- The fixed axis of a flying finger spinner: a body and a propeller turn on it in opposite directions.
- Distances run up from its lower end.
- Lower cap: bore 1.90 ± 0.045 mm, from 0 to 6.7 mm, pressed on.
- Propeller gear: bore 2.05 mm, from 6.7 to 14.3 mm. It lifts with at most 0.24 N at 8,400 rpm and must be stopped after rising 0.3 mm. Its thrust face is 3.7 mm across, with free room round it to 4.6 mm.
- Two ball bearings, bore 2 mm: the lower from 15.6 mm, the upper from 30.8 to 32.8 mm. Both must slide on. The body's weight rests on the lower inner ring, 2.6 mm across; the outer ring starts at 3.4 mm.
- Upper cap: same bore, from 32.95 to 38 mm.
- Load: 30 N end to end, and knocks on the lower cap's rim, 16 mm off the axis.
- Handled by children, indoors. 300,000 a year.

The bearings fix the diameter: 1.99 mm slides through a 2 mm bore. Strength then has to come from the steel. Stainless 420, hardened to yield near 1,300 MPa, carries 0.77 mm³ × 1,300 = 1,000 N mm, or 63 N on the lower cap's rim. A harder fall can bend it.

One collar does both axial jobs. It is 3.5 mm across and runs from 14.6 to 15.6 mm. Its flat underside stops the gear after 0.3 mm. Its top narrows over 0.3 mm to a 2.6 mm land, so it carries the inner ring and clears the outer one.

Turning the collar would waste two thirds of a 3.5 mm bar; upsetting it from wire takes one blow. The ends are knurled over 4.5 mm for the caps, then ground to size so that they still pass the bearings. A 0.2 mm chamfer leads each end in.

CAD program (CadQuery, mm):

```python
"""Spindle, its lower end at z = 0. Both ends are knurled over 4.5 mm, and ground to size with the rest, so that they pass the bearings and the gear.
HUB_Z, COLLAR_Z and SPINDLE_Z count from the underside of the lower cap, 3.8 mm below that end."""

import cadquery as cq

HUB_Z = 19.4
BEARING_BORE = 2
SPINDLE_D, SPINDLE_L, SPINDLE_Z, SPINDLE_CHAMFER = BEARING_BORE - 0.01, 38, 3.8, 0.2  # it slides through the bearings
COLLAR_D, COLLAR_H, COLLAR_LAND_D, COLLAR_CONE = 3.5, 1, 2.6, 0.3  # the cage stands on its land, and the propeller's lift bears on its underside
COLLAR_Z = HUB_Z - COLLAR_H


def turned_section(points):
    """A solid of revolution from (radius, height) points."""
    return cq.Workplane("XZ").polyline(points).close().revolve(360, (0, 0), (0, 1))


collar = COLLAR_Z - SPINDLE_Z
spindle = (
    cq.Workplane("XY")
    .circle(SPINDLE_D / 2)
    .extrude(SPINDLE_L)
    .edges("%CIRCLE")
    .chamfer(SPINDLE_CHAMFER)
    .union(turned_section([(0, collar), (COLLAR_D / 2, collar), (COLLAR_D / 2, collar + COLLAR_H - COLLAR_CONE), (COLLAR_LAND_D / 2, collar + COLLAR_H), (0, collar + COLLAR_H)]))
)

result = spindle
```
